A robot's cables lie in a loop round its base, under a turning deck. Two guards close this ring; design one. Heights are from the underside of the base, radii from the turning axis.
- It sits on a conical rim: radius 420 mm at height 120, growing 0.092 mm per mm downward. The rim offers room down to height 102.
- The rim has three M6 threads for each guard at height 112, one in the middle and one 58° to either side. The middle ones are at the robot's left and right.
- The deck above has a radius of 400 mm and its underside at 323. It turns and mustn't be touched.
- The cables reach out to radius 385.
- A flat console stands 432 mm behind the axis.
- The guard must come off sideways with the deck in place.
- Wet sawdust, kicks and hosing.
- 800 a year, two to a robot; no press dies.

The guard has to follow a cone and come off sideways, so each piece covers just under half the ring: 179.6°. That leaves about 3 mm at each joint, and the two halves can't clash.

A flat ring sector of 2 mm DC01 sheet is cut by laser and rolled to the cone, which needs no die. Powder coating keeps off the wet.

It runs from height 104 to 316. The lower 16 mm overlap the rim, with 0.2 mm of room for the coating and the rolling error. The top stays 7 mm below the turning deck. Inside, the radius is about 402 mm at the top, clear of the cables at 385. At the foot the outside reaches 424 mm, 8 mm short of the console.

Three 6.6 mm holes near the lower edge take the M6 screws, so nothing needs fixing at the deck.

The model, in build123d:

```python
"""Cable drum. One of two halves, which come off for the cable loop with the deck in place. Its middle, here on +x, stands at the robot's side."""

import math
from collections import namedtuple
from build123d import *

PITCH = {3: 0.5, 4: 0.7, 5: 0.8, 6: 1, 8: 1.25, 10: 1.5, 12: 1.75, 16: 2, 24: 3}
TAP_DRILL = {3: 2.5, 4: 3.3, 5: 4.2, 6: 5, 8: 6.8, 10: 8.5, 12: 10.2, 16: 14, 24: 21}
CLEAR = {3: 3.4, 4: 4.5, 5: 5.5, 6: 6.6, 8: 9, 10: 11, 12: 13.5, 16: 17.5, 24: 26}
TRACK_R = 280
RIM_R = 420
RIM_Z = 120
DRUM_TOP_R, DRUM_TOP_Z, DRUM_FOOT_Z, DRUM_T, DRUM_GAP = 404, 316, 104, 2, 0.2
DRUM_ARC = 179.6
DRUM_SCREW_ANGLES = (-58, 0, 58)
X, Y, Z = Vector(1, 0, 0), Vector(0, 1, 0), Vector(0, 0, 1)
WAY = {"+X": X, "-X": -X, "+Y": Y, "-Y": -Y, "+Z": Z, "-Z": -Z}
CENTRE = ((0, 0),)
CUT = Mode.SUBTRACT


def point(axis, level, u=0, v=0):
    """The point at level along an axis; u and v are its other two coordinates, in the order x, y, z."""
    return Vector({"X": (level, u, v), "Y": (u, level, v), "Z": (u, v, level)}[axis])


def circle_of(pcd, angles, centre=(0, 0)):
    """Points on a pitch circle: at these angles, or so many evenly, straddling the axes."""
    if isinstance(angles, int):
        angles = [(k + 0.5) * 360 / angles for k in range(angles)]
    return [(centre[0] + pcd / 2 * math.cos(math.radians(a)), centre[1] + pcd / 2 * math.sin(math.radians(a))) for a in angles]


def corners(w, h, centre=(0, 0), *radius):
    return [(centre[0] + i * w / 2, centre[1] + j * h / 2, *radius) for i, j in ((-1, -1), (1, -1), (1, 1), (-1, 1))]


def sheet_at(axis, level):
    return {"X": Plane.YZ.offset(level), "Y": Plane.XZ.offset(-level), "Z": Plane.XY.offset(level)}[axis]


def drawn(plane, points):
    """A polygon; a third number rounds that corner."""
    with BuildSketch(plane) as sketch:
        with BuildLine():
            Polyline([p[:2] for p in points], close=True)
        make_face()
        for p in points:
            if len(p) > 2:
                fillet(sketch.vertices().sort_by_distance((*p[:2], 0))[0], p[2])
    return sketch.sketch


def outline(axis, level, points):
    return drawn(sheet_at(axis, level), points)


def discs(axis, level, d, points=CENTRE, bore=0):
    with BuildSketch(sheet_at(axis, level)) as sketch:
        with Locations(*points):
            Circle(d / 2)
            if bore:
                Circle(bore / 2, mode=CUT)
    return sketch.sketch


def track(axis, level, a, ra, b, rb):
    """Two circles and their tangents."""
    a, b = Vector(a), Vector(b)
    along = (b - a).normalized()
    left, right = (along.rotate(Axis.Z, s * math.degrees(math.acos((ra - rb) / (b - a).length))) for s in (1, -1))
    with BuildSketch(sheet_at(axis, level)) as sketch:
        with BuildLine():
            ThreePointArc(a + left * ra, a - along * ra, a + right * ra)
            Line(a + right * ra, b + right * rb)
            ThreePointArc(b + right * rb, b + along * rb, b + left * rb)
            Line(b + left * rb, a + left * ra)
        make_face()
    return sketch.sketch


def sector(level, width, arc, corner):
    """A piece of a ring of mean radius TRACK_R, so many degrees long, about +x."""
    inner, outer = (circle_of(2 * TRACK_R + side * width, (-arc / 2, 0, arc / 2)) for side in (-1, 1))
    with BuildSketch(Plane.XY.offset(level)) as sketch:
        with BuildLine():
            ThreePointArc(*outer)
            Line(outer[2], inner[2])
            ThreePointArc(*inner[::-1])
            Line(inner[0], outer[0])
        make_face()
        fillet(sketch.vertices(), corner)
    return sketch.sketch


def half_section(axis, points, centre=(0, 0)):
    """What revolve takes: points as radius and level, and the axis."""
    origin, along, out = point(axis, 0, *centre), WAY["+" + axis], Z if axis != "Z" else X
    return drawn(Plane(origin, out, out.cross(along)), points), Axis(origin, along)


Cut = namedtuple("Cut", "kind label places d depth above inner length", defaults=(0, 0))


def drilled(label, places, d, depth, above=0):
    return Cut("drill", label, places, d, depth, above)


def removed(cuts):
    """The metal that these features take away."""
    solids = []
    for cut in cuts:
        r, top = cut.d / 2, cut.above + 0.5
        with BuildPart() as tool:
            if cut.kind == "plane":
                extrude(outline("Z", 0, corners(cut.length, cut.d)), top, Z)
            elif cut.kind == "slot":
                extrude(track("Z", -cut.depth, (r - cut.length / 2, 0), r, (cut.length / 2 - r, 0), r), cut.depth + top, Z)
            elif cut.kind == "sector":
                extrude(sector(-cut.depth, cut.d, cut.length, cut.inner), cut.depth + top, Z)
            elif cut.kind == "notch":
                loft([track("Z", z, (-cut.length / 2, 0), r + z, (cut.length / 2, 0), r + z) for z in (0.05 - cut.depth, top)])
            elif cut.kind == "bore" and not cut.above:
                revolve(*half_section("Z", [(0, -cut.depth), (r, -cut.depth), (r, -0.5), (r + 1, 0.5), (0, 0.5)]))
            else:
                extrude(discs("Z", -cut.depth, cut.d, bore=cut.inner * (cut.kind == "shoulder")), cut.depth + top, Z)
            if cut.kind == "tap":
                extrude(discs("Z", -cut.depth, TAP_DRILL[cut.d]), 2 * PITCH[cut.d], -Z)
            if cut.kind == "ream":
                pilot, floor = r - 0.25, -cut.depth - 1
                tip = floor - (pilot - 0.2) * math.tan(math.radians(20))
                revolve(*half_section("Z", [(0, tip), (0.2, tip), (pilot, floor), (pilot, -cut.depth), (0, -cut.depth)]))
        solids += [place * tool.part.solid() for place in cut.places]
    return solids


DRUM_SLOPE = (RIM_R - DRUM_TOP_R + DRUM_T) / (DRUM_TOP_Z - RIM_Z)
DRUM_HOLES = [Rot(0, 0, a) * Pos(RIM_R + 8 * DRUM_SLOPE, 0, RIM_Z - 8) * Rot(0, 90 - math.degrees(math.atan(DRUM_SLOPE)), 0) for a in DRUM_SCREW_ANGLES]
DRUM_OUTSIDE = [(DRUM_TOP_R + DRUM_GAP + (DRUM_TOP_Z - z) * DRUM_SLOPE, z) for z in (DRUM_FOOT_Z, DRUM_TOP_Z)]

with BuildPart() as drum:
    section, axis = half_section("Z", DRUM_OUTSIDE + [(r - DRUM_T, z - DRUM_T * DRUM_SLOPE) for r, z in DRUM_OUTSIDE[::-1]])
    revolve(Rot(0, 0, -DRUM_ARC / 2) * section, axis, DRUM_ARC)
    add(removed([drilled("screw holes", DRUM_HOLES, CLEAR[6], 1, DRUM_T)]), mode=CUT)

result = drum.part
```
